A sheet-metal console has to be removable from a 3 mm deck, with its screws hidden underneath. Design the foot that goes inside each of its two side plates; that makes 200 a year.

The side plates are 2 mm stainless and 306 mm long at the bottom. Two M5 x 10 button screws come up through the deck for each foot. They lie 10 mm inward of the side plate's inner face, 110 mm in front of and behind its middle. The deck is cut away from 24 mm inward of that face, for cables. Allow for an operator who leans on the console's top edge, 226 mm up, with 300 N toward the rear. Nobody can hold a nut inside once the buttons are in.

Two-millimetre sheet can't hold an M5 thread, so each side plate gets a tapped bar welded along its foot. Flat bar of 20 x 6 mm is enough. A 10 mm screw passes 3 mm of deck and fills all 6 mm of thread, with 1 mm left over.

The width of 20 mm puts the screws on the bar's centre line and ends 4 mm short of the cable opening. At 260 mm long, the bar reaches 20 mm past each screw and gives a long weld to the thin plate.

Leaning makes 300 × 226 = 67,800 N mm. About the console's rear edge, the front screws act at roughly 260 mm, so each of the two sees about 130 N. The thread is far from its limit.

I use 304, to match the side plates in the weld. The bar is sawn, and its two M5 holes are tapped through.

CAD program (CadQuery, mm):

```python
"""Console bar. Tapped foot inside each side plate. The origin is on the deck, midway between the two screws and 10 mm inward of the plate's inner face; y runs along the plate."""

import cadquery as cq

CONSOLE_BAR, CONSOLE_SCREWS = (20, 6, 260), 220

bar = (
    cq.Workplane("XY")
    .box(CONSOLE_BAR[0], CONSOLE_BAR[2], CONSOLE_BAR[1], centered=(True, True, False))
    .faces(">Z")
    .workplane()
    .pushPoints([(0, side * CONSOLE_SCREWS / 2) for side in (-1, 1)])
    .hole(5)  # tap through
)

result = bar
```
